The last cables of a robot arm reach a motor inside the wrist, which bends ±120°. They pass through a hollow hub on the bend axis. This part turns with the wrist, holds the cables and gives them something round to wind on.

Distances are along the bend axis from the wrist's middle, mm.
- Motor: flat side at 20, with two M3 threads 6 deep, 10 apart, 2 in front of the axis.
- Hub: 39 bore from 27 to 50. It stays with the forearm, so this part turns inside it without touching.
- Cables wind in a flat spiral beyond the hub, at about 54; the cover's inside is at 59.
- Cables may not be bent tighter than a 12 radius.
- They are tied here, and the load is only their pull.
- It must go in through the hub's bore, over the motor's plugs.

Getting through a 39 mm bore decides the shape: a narrow stem with a small drum at its end. I cut it from 1.5 mm DC01 sheet, bend the foot, roll the end and zinc plate it.

The foot is 15 mm long and 20 mm wide, with two 3.4 mm holes for the M3 screws. The stem rises 36 mm from the motor, so its end stands 56 mm out, 3 mm inside the cover.

A 3 mm slot frees the outermost 8 mm of the stem as a band, which is rolled through 240° to a drum with a 14 mm outside radius. The cables therefore never bend tighter than the 12 mm allowed. The drum's centre lies within 3 mm of the bend axis, and it clears the hub's bore by more than 2 mm all the way round. The cable tie passes through the slot, next to the drum.

CAD program (CadQuery, mm):

```python
"""Wrist bracket. Its bar is rolled to a drum about the bend axis, on which the cables wind.
z = 0 is the motor's flat side, 20 from the wrist's middle; the bend axis is at x = -12, y = 0, and x points to the front"""

import cadquery as cq

CLEAR = {3: 3.4, 4: 4.5, 6: 6.6}

TIE_T = 1.5
TIE_WIDTH = 20
TIE_FOOT = 15
TIE_WRIST = 36
TIE_SPOTS = [(-10, -5), (-10, 5)]


def strip(height, t, width):
    """Sheet bent from the foot up to a height, with an inner radius of one thickness."""
    return (
        cq.Workplane("XZ")
        .polyline([(-TIE_FOOT, 0), (0, 0), (0, height), (-t, height), (-t, t), (-TIE_FOOT, t)])
        .close()
        .extrude(width / 2, both=True)
        .edges(cq.selectors.NearestToPointSelector((0, 0, 0)))
        .fillet(2 * t)
        .edges(cq.selectors.NearestToPointSelector((-t, 0, t)))
        .fillet(t)
    )


COIL_R, COIL_ANGLE, COIL_BAND, COIL_START = 14, 240, 8, -2


def wrist_bracket_stem():
    slot = TIE_WRIST - COIL_BAND
    front = cq.Workplane("YZ", origin=(-TIE_T, 0, 0))
    relief = (
        front.moveTo(-TIE_WIDTH, slot - 3)
        .rect(TIE_WIDTH + 3, 3, centered=False)
        .extrude(TIE_T)
        .edges("|X")
        .fillet(1)
    )
    beside_band = (
        front.moveTo(-TIE_WIDTH, slot - 1)
        .rect(TIE_WIDTH + COIL_START, COIL_BAND + 1, centered=False)
        .extrude(TIE_T)
    )
    holes = cq.Workplane("XY").pushPoints(TIE_SPOTS).circle(CLEAR[3] / 2).extrude(TIE_T)
    return strip(TIE_WRIST, TIE_T, TIE_WIDTH).cut(relief).cut(beside_band).cut(holes)


coil = (
    cq.Workplane("XZ", origin=(0, COIL_START, 0))
    .moveTo(-TIE_T, TIE_WRIST - COIL_BAND)
    .rect(TIE_T, COIL_BAND, centered=False)
    .revolve(COIL_ANGLE, (-COIL_R, 0, 0), (-COIL_R, -1, 0))
)

result = wrist_bracket_stem().union(coil)
```
